The free end of each steel rod in a tabletop foosball game sticks out of the cabinet towards the opposing player, and this part makes it safe to touch. The rod is 6 mm across, chromed, with a 0.8 mm chamfer at its end. It slides, and at the end of its stroke the rod's end is still 12.5 mm outside the cabinet wall; the part must never strike that wall. It is fitted last, after the rod has been put through its bearings, and must then stay on under a 90 N pull, indoors. Each game has six, which makes 300,000 a year.

The cap goes on after the rod is in place and never needs to come off, so glue is enough. I mould it in ABS, parted at the mouth.

It covers 7.3 mm of rod, which leaves 5.2 mm to the wall at the end of the stroke. The glue area is about 120 mm² (π x 6 x 6.5), so a 90 N pull puts about 0.7 MPa on it.

The bore is 6.1 mm at its inner end and opens slightly towards the mouth, which gives the core its draft and the glue some room. Its floor follows the rod's chamfer. The outside is 8.2 mm across with about 1 mm of wall, the end is 1.2 mm thick, and a 2 mm radius rounds the outer corner.

The part in FreeCAD (millimetres):

```python
"""Rod cap. Glued on the rod's free end."""

from math import radians, tan

import FreeCAD as App
import Part
from FreeCAD import Vector

PIN_DRAFT = 0.6
ROD_D = 6
ROD_CHAMFER = 0.8
BORE = ROD_D + 0.1
CAP_D, CAP_L, CAP_R = 8.2, 8.5, 2
CAP_END = 1.2


def slant(length, angle):
    return length * tan(radians(angle))


bore, floor = BORE / 2, CAP_L - CAP_END
straight = floor - ROD_CHAMFER

cap = Part.makeCone(CAP_D / 2, CAP_D / 2 - slant(CAP_L, PIN_DRAFT), CAP_L)
top_edges = [e for e in cap.Edges if e.BoundBox.ZMin > CAP_L / 2]
cap = cap.makeFillet(CAP_R, top_edges)

socket = Part.makeCone(bore + slant(straight, PIN_DRAFT), bore, straight)
socket = socket.fuse(
    Part.makeCone(bore, bore - ROD_CHAMFER, ROD_CHAMFER, Vector(0, 0, straight))
)
cap = cap.cut(socket)

result = cap
Part.show(result)
```
